Servo motor shaft, up to 6000 rpm, 1,500 a year. Stations run rearward from the drive-end shoulder.

- −50 to 0: coupling, 24 k6, keyway 8 wide and 4 deep, open at the tip; M8 centre thread, DIN 332 D.
- 1.5 to 8.5: lip seal on a 25 mm track.
- 15 to 31: bearing, 30 mm bore, pressed on from the drive end and held by a ring in front.
- 74 to 245.5: core of steel sheets, bored 32 ± 0.035 mm, on two 5 x 5 keys. A 6 mm plate lies at each end. All are pressed on from the rear and held by a ring.
- 274 to 289: bearing, 25 mm bore.
- 298 to 324: resolver rotor, 12.7 mm bore, 3 mm key, held by a nut.

Nothing may pass 335. Peak torque is 48 N m; 650 N acts across at −25. The rotor is balanced with a half key.

Apart from the keys, every part goes on from one end or the other, so the diameters step down both ways from a 36 mm collar between front bearing and core. The 30 mm bearing passes over the 25 mm seal track without touching it.

The drive end is the most twisted section. Counted as the 20 mm round inside its keyway, it sees about 31 MPa at 48 N m. 42CrMo4 has ample strength and can be induction hardened under the seal lip.

The core seat is ground to 32.06 h6. Even the largest sheet bore is then about 0.01 mm tight, so the core does not work in the play of its keys. The two core keyways face each other and cancel in balance. The drive keyway is 46 mm long and stops 4 mm short of the shoulder.

The shaft is turned from bar with stock on the seats, milled, hardened, then ground. An M12 x 1 thread at the rear takes the resolver's nut.

It is ground between centres, so each end has a 60 degree cone. At the drive end the cone opens to 12.2 mm, as DIN 332 D has it for M8, and leads into an 8.4 mm clear bore, 6 mm deep from the end face, ahead of the thread. That gives a seat 1.9 mm wide; a 9 mm cone running straight into the thread would leave 0.5 mm, with the thread's first turn at its edge. The rear end has a centre of 2.5 mm with a 5.3 mm mouth, in a face of 10.4 mm; without it, nothing would carry that end in the grinder.

The model, in CadQuery:

```python
"""Shaft. The core's two keyways face each other, so that the shaft is in balance once the drive keyway is filled."""

from math import radians, tan
import cadquery as cq

LEAD_IN = 0.5
SPIGOT_H = 3.5
RECESS_DEPTH = 5
SEAL_BORE_D = 25
SEAL_W = 7
SEAL_AT = RECESS_DEPTH - SPIGOT_H
FRONT_BORE = 30
FRONT_W = 16
FRONT_BEARING_AT = 15
CAP_AT = FRONT_BEARING_AT + FRONT_W
SNAP_GROOVE_D = 28.6
SNAP_GROOVE_W = 1.6
BEARING_BORE = 25
BEARING_W = 15
REAR_BEARING_AT = 274
RESOLVER_AT = 298
RESOLVER_L = 26
RESOLVER_BORE = 12.7
RESOLVER_KEY, RESOLVER_KEY_L, RESOLVER_KEY_SINK, RESOLVER_KEY_AT = 3, 16, 1.8, 310  # DIN 6885 A
STACK_AT, SHEET, LAMINATIONS = 74, 0.35, 490
STACK_L = SHEET * LAMINATIONS
STACK_END_AT = STACK_AT + STACK_L
CORE_SEAT_D = 32
CORE_FIT = 0.06
KEY = 5
KEY_SINK = 3
END_PLATE_T, COLLAR_D, SHANK_D, STUB_SHOULDER_D = 6, 36, 31, 18
CORE_GROOVE_D = 30.3
CORE_GROOVE_W = 1.6
CORE_SEAT_BEYOND = 4.5
NUT_THREAD = 12
NUT_RELIEF_D = 10.4
NUT_RELIEF_W = 2
SHAFT_END_AT = 333
BEARING_FIT = 0.01
SHAFT_D, SHAFT_FIT, SHAFT_L, SHAFT_CHAMFER = 24, 0.01, 50, 1
SHOULDER_BREAK, KEYWAY_BREAK = 0.2, 0.3
KEYWAY_W = 8
KEYWAY_DEPTH = 4
KEYWAY_L = 46
CENTRE_THREAD, CENTRE_THREAD_L, CENTRE_DRILL, CENTRE_DRILL_L, CENTRE_MOUTH = 8, 19, 6.8, 25, 12.2
CENTRE_CLEAR_D, CENTRE_CLEAR_L = 8.4, 6  # keeps the grinder's centre off the thread
REAR_CENTRE_D, REAR_CENTRE_L, REAR_CENTRE_MOUTH = 2.5, 5.5, 5.3


def slope(angle):
    return tan(radians(angle))


SEAT_FROM, CORE_RING_AT = STACK_AT - END_PLATE_T, STACK_END_AT + END_PLATE_T
SEAT_TO = CORE_RING_AT + CORE_SEAT_BEYOND
FRONT_JOURNAL_R, JOURNAL_R = (FRONT_BORE + BEARING_FIT) / 2, (BEARING_BORE + BEARING_FIT) / 2
TRACK_TO = SEAL_AT + SEAL_W + 1
CORE_SEAT_R = (CORE_SEAT_D + CORE_FIT) / 2
DRIVE_END_R = (SHAFT_D + SHAFT_FIT) / 2
STUB_R = (RESOLVER_BORE - 0.02) / 2
THREAD_AT = RESOLVER_AT + RESOLVER_L - 1
SHAFT_FRONT = [(DRIVE_END_R - SHAFT_CHAMFER, -SHAFT_L), (DRIVE_END_R, SHAFT_CHAMFER - SHAFT_L), (DRIVE_END_R, 0), (SEAL_BORE_D / 2 - SHOULDER_BREAK, 0),
               (SEAL_BORE_D / 2, SHOULDER_BREAK), (SEAL_BORE_D / 2, TRACK_TO), (FRONT_JOURNAL_R - LEAD_IN, TRACK_TO), (FRONT_JOURNAL_R, TRACK_TO + 2 * LEAD_IN),
               (FRONT_JOURNAL_R, CAP_AT), (COLLAR_D / 2, CAP_AT)]
SHAFT_REAR = [(NUT_THREAD / 2 - 0.8, SHAFT_END_AT), (NUT_THREAD / 2, SHAFT_END_AT - 0.8), (NUT_THREAD / 2, THREAD_AT - LEAD_IN), (STUB_R, THREAD_AT - 2 * LEAD_IN),
              (STUB_R, RESOLVER_AT), (STUB_SHOULDER_D / 2, RESOLVER_AT), (STUB_SHOULDER_D / 2, REAR_BEARING_AT + BEARING_W + 1.5),
              (JOURNAL_R - LEAD_IN, REAR_BEARING_AT + BEARING_W + 1.5), (JOURNAL_R, REAR_BEARING_AT + BEARING_W + 0.5), (JOURNAL_R, REAR_BEARING_AT),
              (SHANK_D / 2, REAR_BEARING_AT), (SHANK_D / 2, SEAT_TO + 1.5), (CORE_SEAT_R, SEAT_TO), (CORE_SEAT_R, SEAT_FROM), (COLLAR_D / 2, SEAT_FROM)]
SNAP_GROOVE_AT = FRONT_BEARING_AT - SNAP_GROOVE_W
KEY_FLOOR = CORE_SEAT_D / 2 - KEY_SINK
KEY_ANGLES = (0, 180)
RESOLVER_KEY_FLOOR = RESOLVER_BORE / 2 - RESOLVER_KEY_SINK
CENTRE_CONE_L = CENTRE_MOUTH / 2 / slope(30)
REAR_CONE_L = REAR_CENTRE_MOUTH / 2 / slope(30)

shaft = (
    cq.Workplane("XZ")
    .polyline([(0, -SHAFT_L), *SHAFT_FRONT, *SHAFT_REAR[::-1], (0, SHAFT_END_AT)])
    .close()
    .revolve(360, (0, 0, 0), (0, 1, 0))
)
for at, width, root in ((SNAP_GROOVE_AT, SNAP_GROOVE_W, SNAP_GROOVE_D), (CORE_RING_AT, CORE_GROOVE_W, CORE_GROOVE_D),
                        (THREAD_AT - LEAD_IN, NUT_RELIEF_W, NUT_RELIEF_D)):
    shaft = shaft.cut(cq.Workplane("XY", origin=(0, 0, at)).circle(BEARING_BORE).circle(root / 2).extrude(width))

drive_keyway = (
    cq.Workplane("YZ", origin=(DRIVE_END_R - KEYWAY_DEPTH, 0, -SHAFT_L))
    .slot2D(2 * KEYWAY_L, KEYWAY_W, 90)
    .extrude(2 * KEYWAY_DEPTH)
)
shaft = (
    shaft.cut(drive_keyway)
    .edges()
    .filter(lambda e: e.Center().x > DRIVE_END_R - SHAFT_CHAMFER and abs(e.Center().y) > 1)
    .chamfer(KEYWAY_BREAK)
)

core_keyway = (
    cq.Workplane("YZ", origin=(KEY_FLOOR, 0, STACK_AT + STACK_L / 2))
    .slot2D(STACK_L + KEY, KEY, 90)
    .extrude(KEY)
)
for angle in KEY_ANGLES:
    shaft = shaft.cut(core_keyway.rotate((0, 0, 0), (0, 0, 1), angle))

resolver_keyway = (
    cq.Workplane("YZ", origin=(RESOLVER_KEY_FLOOR, 0, RESOLVER_KEY_AT))
    .slot2D(RESOLVER_KEY_L, RESOLVER_KEY, 90)
    .extrude(RESOLVER_KEY)
)
shaft = shaft.cut(resolver_keyway)

for diameter, depth in ((CENTRE_THREAD, CENTRE_THREAD_L), (CENTRE_DRILL, CENTRE_DRILL_L), (CENTRE_CLEAR_D, CENTRE_CLEAR_L)):
    shaft = shaft.cut(cq.Workplane("XY", origin=(0, 0, -SHAFT_L)).circle(diameter / 2).extrude(depth))
shaft = shaft.cut(cq.Solid.makeCone(CENTRE_MOUTH / 2, 0, CENTRE_CONE_L, cq.Vector(0, 0, -SHAFT_L), cq.Vector(0, 0, 1)))

shaft = shaft.cut(cq.Workplane("XY", origin=(0, 0, SHAFT_END_AT)).circle(REAR_CENTRE_D / 2).extrude(-REAR_CENTRE_L))
shaft = shaft.cut(cq.Solid.makeCone(REAR_CENTRE_MOUTH / 2, 0, REAR_CONE_L, cq.Vector(0, 0, SHAFT_END_AT), cq.Vector(0, 0, -1)))

result = shaft
```
